- The plastic tower shell of a cleaning robot hangs on two of these, one above the other. The shell must come off without reaching its screws.
- Carrier: a steel frame 224 mm wide with a flat rear face. Datum: its centre line and that face.
- In the shell, at 238 mm either side, a 4.2 mm screw points fore and aft. Between its 8 mm head and the block it sits in, 6.4 mm of shank is free; the block's face is level with the datum face.
- Fitting: the shell is held 11 mm high, pushed back, then let down.
- Room: shell walls 262 mm from the centre; a tank 15 mm behind the datum face.
- Load: a person leaning, 150 N down or rearward at one end.
- 800 a year, in a damp space.

Letting the shell down suggests open notches that catch the screws. The bar is a 6 mm S235 plate, cut by laser and welded across the frame's rear face. It fills the 6.4 mm under the screw heads with 0.4 mm of play. Against the damp, bar and frame are powder-coated together after welding; up to 0.1 mm of coat on each face leaves 0.2 mm of that play if the plate is 6.0 mm thick. Hot-rolled plate may be some 0.25 mm thicker, and 6.45 mm with its coat would not go under the heads. So the sheets are measured before cutting and none over 6.1 mm is used, which leaves at least 0.1 mm.

Each notch is 5.2 mm wide and opens to 8 mm at the top, so a 4.2 mm shank finds it. The notched ends rise only 6 mm above the screw axis; held 11 mm high, the screws' 8 mm heads pass 1 mm over them.

The bar is 500 mm long, 12 mm short of the shell's wall at each end. Between the notches it is 40 mm deep. The rearward push is the harder case: 150 N × 126 mm from the frame's edge, over 240 mm³, gives 79 MPa. The end moves about 0.7 mm.

The part in CadQuery (millimetres):

```python
"""Cross bar. The shell's screws drop into the notches at its ends.

X points forward, Z up. The frame's rear face, the datum, lies at X = 556; Y = 0 is its centre line, Z = 0 the axis of the seated screws.
"""

import math
import cadquery as cq

FRAME_X = 556
BAR_T = 6

SHELL_SCREW_Y = 238

y, seat = SHELL_SCREW_Y, -2.1
# corners (u, v) or (u, v, radius)
half = [(y + 12, -20, 4), (y + 12, 6, 2), (y + 4, 6), (y + 2.6, 3), (y + 2.6, seat, 2), (y - 2.6, seat, 2), (y - 2.6, 3), (y - 4, 6), (y - 12, 6, 4), (y - 40, 20, 20)]

outline = [p[:2] for p in half] + [(-p[0], p[1]) for p in half[::-1]]
result = cq.Workplane("YZ").workplane(offset=FRAME_X - BAR_T).polyline(outline).close().extrude(BAR_T)

for radius in (2, 4, 20):
    corners = [p[:2] for p in half if p[2:] == (radius,)]
    result = (
        result.edges("|X")
        .filter(lambda e: any(math.hypot(abs(e.Center().y) - u, e.Center().z - v) < 0.01 for u, v in corners))
        .fillet(radius)
    )
```
